It snaps a breaker on to a 35 mm rail and holds the rail's lower lip. Heights are from the breaker's lower end face, depths behind the rail's front plane. The lip is 1 mm thick, and its edge lies 27.35 to 27.95 mm high. The guide is 15 mm wide, narrowed to 14 mm through the end wall, and runs to 3.9 mm depth, but only to 1.8 mm depth above 21.5 mm height, and ends at 25.8 mm. A slot 10.4 mm wide opens it to the back at 5.4 mm. A 3.2 mm spring, centred 2 mm deep, pushes up with 3.3 N from a ledge between 4.6 and 5.9 mm height, and is 11.6 mm long. To release, a 30° wedge, 4.5 mm wide, enters backwards 2.4 mm above the end face and draws the piece down 2.2 mm into a 0.2 mm dent. The breaker may be pulled off with 50 N per catch. Yearly need: 600,000.

It slides on steel and plastic without grease, so I mould it in acetal. The holding face slopes 15° behind the lip and takes up its tolerance. With friction of 0.15, lip and guide resist by 8.5° each, so a 50 N pull shouldn't drive it down; that is to be tested. The face starts 1.3 mm deep at the tip, so it grips a 1 mm lip by 0.3 / tan 15° = 1.1 mm.

Unloaded, the tip reaches 29.35 mm high. Drawn down 2.2 mm it stands at 27.15 mm and clears the lip. A ramp behind the tip, 35° to the push, lets the breaker snap on.

The body is 10 mm wide in the slot, with wings 13.6 mm wide in the guide. An opening up to 17.5 mm height takes ledge and spring. A window 4.9 mm wide lets the wedge in, over a bead of 0.6 mm radius that drops into the dent. The nose is cored from both sides to a 1.5 mm web, which avoids sink.

The part in build123d (millimetres):

```python
"""Rail catch. Ramps over the rail's lower lip; its spring then wedges the sloping face behind the lip.

Drawn lying on its side: X is the height above the breaker's lower end face, Y runs forward from the rail's front plane, so depths are negative, and Z crosses the breaker from the catch's middle.
"""

from build123d import *

def polar(radius, angle, about=(0, 0)):
    return Vector(about) + Vector(radius, 0).rotate(Axis.Z, angle)


WALL = 1.5
RIB = 1.3
DRAFT = 0.6
PLAY = 0.2
BACK = -5.4
RAIL_LOW = 27.35
LIP_SLOT = 1.3
SLIDER_SPRING = (0.4, 3.2, 10, 14.5, 11.6)
SLIDER_T = 2.4
WEDGE_W = 4.5
WEDGE_TIP = SLIDER_T + 0.9
CLIP_W, CLIP_WIDE, CLIP_TIP, CLIP_SLOPE, LEDGE = 10, 13.6, RAIL_LOW + 2, 15, 5.9
BEAD_R, BEAD_Y, GUIDE_END, GUIDE_BACK = 0.6, -0.8, 25.8, -1.8
SLIDER_SEAT = LEDGE + SLIDER_SPRING[4]


def drafted(sketch, start, end, angle=DRAFT):
    """A sketch carried from one level to another, narrowing on the way."""
    with BuildPart() as prism:
        extrude(Pos(Z=start) * sketch, end - start, dir=(0, 0, 1))
        draft([f for f in prism.faces() if abs(f.normal_at().Z) < 0.5], Plane.XY.offset(start), angle if end > start else -angle)
    return prism.part


def patch(x0, x1, y0, y1):
    with BuildSketch() as area, Locations((x0, y0)):
        Rectangle(x1 - x0, y1 - y0, align=Align.MIN)
    return area.sketch


def disc(at, radius):
    with BuildSketch() as area, Locations(at):
        Circle(radius)
    return area.sketch


def wedge_window():
    with BuildPart() as window:
        with BuildSketch():
            add([patch(SLIDER_T - BEAD_R, LEDGE, BACK - 1, BEAD_Y), patch(SLIDER_T + 0.5, LEDGE, BEAD_Y, 0)])
            add(disc((SLIDER_T - BEAD_R, BEAD_Y), BEAD_R), mode=Mode.SUBTRACT)
        extrude(amount=WEDGE_W / 2 + PLAY, both=True)
    return window.part


front, rear, lug, wing_end = -0.3, BACK + WALL + 0.15, LEDGE - RIB, GUIDE_END - 0.3
heel = polar(1.7, 180 - CLIP_SLOPE, (CLIP_TIP, -LIP_SLOT))
with BuildSketch() as narrow:
    Polygon((0, BEAD_Y + BEAD_R), (0, -3.2), (2, BACK + PLAY), (20, BACK + PLAY), (RAIL_LOW - 0.2, -5), (CLIP_TIP, -LIP_SLOT - 0.6), (CLIP_TIP, -LIP_SLOT), heel,
            (wing_end, heel.Y), (wing_end, front), (SLIDER_SEAT, front), (SLIDER_SEAT, rear - 0.05), (lug, rear - 0.05), (lug, front),
            (WEDGE_TIP, front), (WEDGE_TIP, BEAD_Y), (SLIDER_T - BEAD_R, BEAD_Y), (SLIDER_T - BEAD_R, BEAD_Y + BEAD_R))
    add(disc((SLIDER_T - BEAD_R, BEAD_Y), BEAD_R))
with BuildSketch() as wings:
    Polygon((0.6, -1.5), (0.6, rear), (lug, rear), (lug, front), (WEDGE_TIP, front), (WEDGE_TIP, -1.5))
    add([patch(SLIDER_SEAT, 20, rear, front), patch(20, wing_end, GUIDE_BACK + 0.15, front)])
with BuildPart() as catch:
    add([drafted(narrow.sketch, 0, CLIP_W / 2), *[drafted(face, 0, CLIP_WIDE / 2) for face in wings.faces()]])
    add(drafted(patch(20.5, wing_end, -3.8, -2.2), CLIP_W / 2, WALL / 2), mode=Mode.SUBTRACT)  # cores out the nose
    mirror(about=Plane.XY)
    add(wedge_window(), mode=Mode.SUBTRACT)

result = catch.part
```
